Wanted: the lower half of an enclosure for a power distribution board on a rover's instrument tray. A separate lid closes it from above.

All positions are from the board's centre and the tray's top.
- The board is 134 × 90 mm, on its own standoffs; its top is 12.4 mm up.
- Cables leave both long sides, with their axes 16.4 mm up and 12 mm apart.
- First side, at −y, from x = −48: diameters 5, 4, 3, 3, 5, 5, 5, 3, 3 mm.
- Second side, at +y, from x = −48: 3, 3, 3, 3, 4, 3, 4, 4 mm.
- Cables are wired before the lid goes on and must not be threaded through holes.
- Four M4 screws pass through lid and lower half into tray nuts at (±64, ±56).
- Free room: 73 mm each way in x, 80 in y.
- Sun, dust and vibration; three a year.

Wired cables can't be threaded, so the enclosure parts exactly at their axes, 16.4 mm above the tray. This half has a half-round notch for each of the 17 cables, cut to the cable's own diameter, and the lid closes the other half round it. This half goes round the board before the cables are wired, because its closed frame can't pass them afterwards.

The tray already makes a floor, so the piece is an open frame: 142 × 102 mm outside with 2 mm walls. The board has 2 mm of room at its ends and 4 mm at its sides. Lugs on the long sides carry 4.5 mm screw holes outside the wall and bring the overall width to 124 mm. They are as tall as the frame, so the screws press lid, frame and tray together directly.

I print it in ASA, which bears sunlight. It stands on its flat lower face with all notches open upward, so it needs no support.

The model, in CadQuery:

```python
"""Board housing."""

import math
import cadquery as cq

CLEAR = {3: 3.4, 4: 4.5, 5: 5.5, 6: 6.6, 8: 9}  # clearance holes, ISO 273 medium
POWER_BOARD_T = 2.4
POWER_BOARD_LIFT = 10
BOARD_BOX, BOARD_BOX_WALL, BOARD_BOX_SCREWS, BOARD_BOX_LUG = (142, 102, 36), 2, (128, 112), 12  # housing and lid part at the cables, and grip them
TERMINAL_PITCH, TERMINAL_Y, TERMINAL_MOUTH = 12, 38, 4
TERMINAL_ROWS = {  # one block for each cable, with that cable's diameter
    -1: {"supply": 5, "controller": 4, "outputs": 3, "lighting": 3, "right lamp": 5, "left lamp": 5, "top lamp": 5, "release": 3, "outside": 3},
    1: {"safety supply": 3, "safety contacts": 3, "pilot": 3, "precharge": 3, "brakes": 4, "radio": 3, "switch": 4, "receiver": 4},
}
TERMINALS = {name: ((k - 4) * TERMINAL_PITCH, side * TERMINAL_Y, d) for side, row in TERMINAL_ROWS.items() for k, (name, d) in enumerate(row.items())}


def grid(pitch, centre=(0, 0)):
    return [(centre[0] + i * pitch[0] / 2, centre[1] + j * pitch[1] / 2) for i, j in ((-1, -1), (1, -1), (1, 1), (-1, 1))]


BOARD_BOX_SEAM = POWER_BOARD_LIFT + POWER_BOARD_T + TERMINAL_MOUTH

lugs = (
    cq.Workplane("XY")
    .pushPoints([(x, y - math.copysign(BOARD_BOX_LUG / 4, y)) for x, y in grid(BOARD_BOX_SCREWS)])
    .slot2D(BOARD_BOX_LUG * 1.5, BOARD_BOX_LUG, 90)
    .extrude(BOARD_BOX_SEAM)
)
cavity = (
    cq.Workplane("XY")
    .rect(*[size - 2 * BOARD_BOX_WALL for size in BOARD_BOX[:2]])
    .extrude(BOARD_BOX[2] - BOARD_BOX_WALL)
)
screw_holes = (
    cq.Workplane("XY")
    .pushPoints(grid(BOARD_BOX_SCREWS))
    .circle(CLEAR[4] / 2)
    .extrude(BOARD_BOX[2])
)

box = (
    cq.Workplane("XY")
    .rect(*BOARD_BOX[:2])
    .extrude(BOARD_BOX_SEAM)
    .edges("|Z")
    .fillet(3)
    .union(lugs)
    .cut(cavity)
    .cut(screw_holes)
)
for x, y, d in TERMINALS.values():
    cable = (
        cq.Workplane("XZ", origin=(x, y, BOARD_BOX_SEAM))
        .circle(d / 2)
        .extrude(-math.copysign(BOARD_BOX[1] / 2, y))
    )
    box = box.cut(cable)

result = box
```
